Passers-by must not brush against a robot's main switch or key switch. Design the mount that holds either one behind the robot's side cover.

- Datum: centre of the switch's seat; z points outward, y up.
- Switch: 22 mm type to IEC 60947-5-1, with an anti-turn lug at the top. The knob stands 27 mm proud and is 32 mm long; the body reaches 45 mm behind the seat.
- Side cover: its inner face is at z 41, with an opening 54 (x) x 48 (y) mm.
- Floor: a flat plate at y −27, with two M4 clearance holes at x ±11, z 17. Screws come up from below, and there is no room for a spanner above.
- Free height above the centre: 35 mm.
- It must be easy to see.
- 600 a year.

This becomes an open box, folded from one blank of 2 mm aluminium: a back wall with four flanges. It is 60 x 54 mm outside, so the 56 x 50 mm inside is slightly larger than the cover's opening and no edge shows. The corners stay open, which lets all four flanges fold without welding.

The walls stand 39.5 mm forward. They end 1.5 mm short of the cover, and the 27 mm knob stays 12.5 mm inside their rim, out of reach of a passing trolley or sleeve.

The back wall has a 22.3 mm hole with a 3.2 mm notch at the top for the switch's lug. The lower flange lies on the floor plate. Its two 5.4 mm holes take clinch nuts, so the screws can be driven from below with nothing held above. Yellow powder coat makes the pocket easy to find.

The part in build123d (millimetres):

```python
"""Switch pocket."""

from build123d import *

POCKET = (60, 54, 39.5)
POCKET_T = 2
POCKET_NUTS, POCKET_NUT_OUT = (-11, 11), 17
BUTTON_HOLE, BUTTON_NOTCH = 22.3, (3.2, 12.95)  # IEC 60947-5-1 panel hole, and its notch's width and reach
UP = (Align.CENTER, Align.CENTER, Align.MIN)
CUT = Mode.SUBTRACT


def disc(d, z0, z1, at=((0, 0),), mode=Mode.ADD):
    with Locations(*[(x, y, z0) for x, y in at]):
        Cylinder(d / 2, z1 - z0, align=UP, mode=mode)


def holes(d, at, z0=-300, z1=300):
    disc(d, z0, z1, at, CUT)


def cross_holes(d, at, along, depth):
    """Holes that start at the given points and run along a direction."""
    with Locations(*[Plane(p, z_dir=along) for p in at]):
        Cylinder(d / 2, depth, align=UP, mode=CUT)


def block(x0, x1, y0, y1, z0, z1, mode=Mode.ADD):
    with Locations(((x0 + x1) / 2, (y0 + y1) / 2, (z0 + z1) / 2)):
        Box(abs(x1 - x0), abs(y1 - y0), abs(z1 - z0), mode=mode)


def outline(*points, plane=Plane.XY):
    """A polygon of (x, y) corners; a third number rounds that corner."""
    with BuildSketch(plane) as sketch:
        Polygon(*[p[:2] for p in points], align=None)
        for x, y, r in [p for p in points if len(p) > 2 and p[2]]:
            fillet(sketch.vertices().sort_by_distance((x, y, 0))[0], r)
    return sketch.sketch


def bent(plane, t, *line, r=None):
    """The section of bent sheet that lies t thick to the left of a line; bends have an inside radius of one thickness."""
    r, points = r or t, [Vector(p) for p in line]
    ways = [(b - a).normalized() for a, b in zip(points, points[1:])]
    near, far = [], []
    for p, a, b in zip(points, [ways[0], *ways], [*ways, ways[-1]]):
        q, turn = p + Vector(-a.Y - b.Y, a.X + b.X) * (t / (1 + a.dot(b))), a.cross(b).Z
        near.append((p.X, p.Y, r + t if turn > 0.01 else r if turn < -0.01 else 0))
        far.append((q.X, q.Y, r if turn > 0.01 else r + t if turn < -0.01 else 0))
    return outline(*near, *far[::-1], plane=plane)


def stretch(section, way, start, end, mode=Mode.ADD):
    """Extrudes a section that lies through the origin from start to end along a direction."""
    extrude(section.moved(Location(Vector(way) * start)), amount=end - start, dir=way, mode=mode)


X = (1, 0, 0)
Y = (0, 1, 0)
CLINCH = {3: (4.2, 6.3, 1.5), 4: (5.4, 7.9, 2)}  # clinch nuts, by thread: hole, body and its height

(w, h, depth), t = POCKET, POCKET_T
x, y, relief = w / 2, h / 2, 2 * t + 0.5
with BuildPart() as pocket:  # z = 0 is the front of its back wall; its switch can't be brushed in passing
    stretch(bent(Plane.XZ, t, (-x, depth), (-x, -t), (x, -t), (x, depth)), Y, relief - y, y - relief)
    stretch(bent(Plane.YZ, t, (-y, depth), (-y, -t), (y, -t), (y, depth)), X, relief - x, x - relief)
    holes(BUTTON_HOLE, [(0, 0)])
    block(-BUTTON_NOTCH[0] / 2, BUTTON_NOTCH[0] / 2, 0, BUTTON_NOTCH[1], -t, 0, CUT)
    cross_holes(CLINCH[4][0], [(u, -y, POCKET_NUT_OUT) for u in POCKET_NUTS], Y, t)

result = pocket.part
```
